This door closes the battery's way out at the front of a delivery robot's round skirt. Guests see it, so it should continue the skirt's surface.

Heights are from the floor, other distances from the skirt's axis:
- Skirt: a cone, 233 mm in radius at 38.5 mm high and 226 mm at 168 mm, with a 3 mm wall.
- Notch: 206 mm wide at its sill, 70 mm high; it widens by 1 degree a side and is open at 168 mm. Its lower corners are rounded 8 mm.
- Two steel uprights behind it: faces 198 mm ahead, 80 mm to each side, with M4 threads 110 mm high.
- A battery retainer crosses those faces up to 102 mm high.
- The main switch, on the right upright at 139 mm high, must be reached with the door closed. Its rocker is 11.3 x 24 mm.
- Knocks from shoes and chairs; cleaning water.
- 2,000 a year.

A curved, visible panel with built-in spacers is a moulding job. I choose ABS with a 3 mm wall, the skirt's own thickness, and let the outer face follow the same cone so that the door lies flush. The visible gap is about 0.6 mm at the sides and up to 0.9 mm at the sill.

The uprights stand well behind the curved wall. Two hollow bosses bridge that distance and rest on them, so knocks pass into steel. At its foot each boss is 13.5 mm across, which keeps it just above the battery retainer. The screw heads sink into 9 mm wells and bear on a 2.5 mm floor, out of sight from the side.

A window of 22 x 40 mm in front of the switch lets a finger reach the rocker. It is an open hole, so the door can't keep cleaning water off the switch, and the switch planned now isn't sealed. I therefore ask the main switch's designer for one that is splashproof at its front (IP54), with a soft boot over the rocker, in the same place. Its frame may be up to 26 x 42 mm and 3 mm thick, which fits behind the door. The boot may be up to 20 x 36 mm and stand 9 mm ahead of the upright; it then has 1 mm of room in the window and stays behind the door's outer face. It must also pull off by hand: the skirt is turned 7 degrees to come off, and its wall then passes over the switch 223 mm from the axis, while the boot's outer corner lies at 226 mm.

The sides, sill, top edge, bosses and window all taper along the direction in which the mould opens, straight forwards. Cut level, the top edge would scrape along the mould; it has the 0.6 degree of the sides, which lowers it by 0.3 mm at the most.

The model, in build123d:

```python
"""Battery door. It lies flush in the notch and stands on the two steel uprights; the main switch is reached through its window"""

import math
from build123d import *

SIDES = (-1, 1)
LOW = (Align.CENTER, Align.CENTER, Align.MIN)
Y = Vector(0, 1, 0)
CLEAR = {3: 3.4, 4: 4.5, 5: 5.5, 6: 6.6, 10: 10.5}  # clearance holes for metric screws
WALL, THIN_WALL, SEAM = 3, 2.5, 0.5  # mouldings
DRAFT = math.tan(math.radians(1))
SKIRT_R, SKIRT_Z, BAND_H, BAND_STEP = 235, 22, 15, 2
LOWER_R, LOWER_TOP = 226, 168
DOOR_W, DOOR_SILL, SWITCH_WINDOW = 206, 70, (22, 40)  # the battery comes out at the front while the robot stands on the floor
WING_X = 80
WING_Y = 198
DOOR_SCREW_Z = 110
SWITCH_Z = 139


def facing(at, way, x=None):
    """The place at a point whose z looks along way."""
    return Location(Plane(at, x_dir=x, z_dir=way))


def across(y):
    """The sketch plane (x, z) at y; its normal is -y."""
    return Plane.XZ.offset(-y)


def revolved(*points):
    """A solid of revolution about z through these corners: (radius, z), or (radius, z, fillet)."""
    section = Face(Wire.make_polygon([(r, 0, z) for r, z, *_ in points]))
    for r, z, radius in (p for p in points if len(p) == 3):
        section = section.fillet_2d(radius, section.vertices().sort_by_distance((r, 0, z))[:1])
    return Solid.revolve(section, 360, Axis.Z)


def peg(at, way, d, length, draft=DRAFT):
    """A drafted round boss or core pin, d across at its small end, which lies at the point."""
    return Solid.make_cone(d / 2, d / 2 + length * draft, length, Plane(at, z_dir=way))


def lower_cone(inset=0):
    """A solid cone with the skirt's outer face, carried on above the skirt; inset is taken off its radius."""
    foot, slope = SKIRT_Z + BAND_H + 1.5, (SKIRT_R - BAND_STEP - LOWER_R) / (LOWER_TOP - SKIRT_Z - BAND_H - 1.5)
    return revolved((0, foot), (SKIRT_R - BAND_STEP - inset, foot), (LOWER_R - inset - 40 * slope, LOWER_TOP + 40), (0, LOWER_TOP + 40))


def door_wells(d, floor):
    return [peg((s * WING_X, WING_Y + floor, DOOR_SCREW_Z), Y, d, 30, 2 * DRAFT) for s in SIDES]


with BuildPart() as door:
    with BuildSketch(across(WING_Y - 2)) as outline:
        high = LOWER_TOP - DOOR_SILL - SEAM
        with Locations((0, DOOR_SILL + SEAM)):
            Trapezoid(DOOR_W - 2 * SEAM + 2 * high * DRAFT, high, 89, rotation=180, align=(Align.CENTER, Align.MAX))
        fillet(outline.vertices().group_by(Axis.Y)[0], 8)
    extrude(amount=-40, taper=0.6)  # sides, sill and top edge
    add(lower_cone(), mode=Mode.INTERSECT)
    add(lower_cone(WALL), mode=Mode.SUBTRACT)
    add([well & lower_cone(1) for well in door_wells(13.5, 0)])
    add(door_wells(9, THIN_WALL), mode=Mode.SUBTRACT)
    with Locations(*[facing((s * WING_X, WING_Y, DOOR_SCREW_Z), Y) for s in SIDES]):
        Cylinder(CLEAR[4] / 2, THIN_WALL, align=LOW, mode=Mode.SUBTRACT)
    with BuildSketch(across(WING_Y)):  # an open window: the switch behind it must be splashproof
        with Locations((WING_X, SWITCH_Z + 1)):
            RectangleRounded(*SWITCH_WINDOW, 4)
    extrude(amount=-30, taper=-1, mode=Mode.SUBTRACT)

result = door.part
```
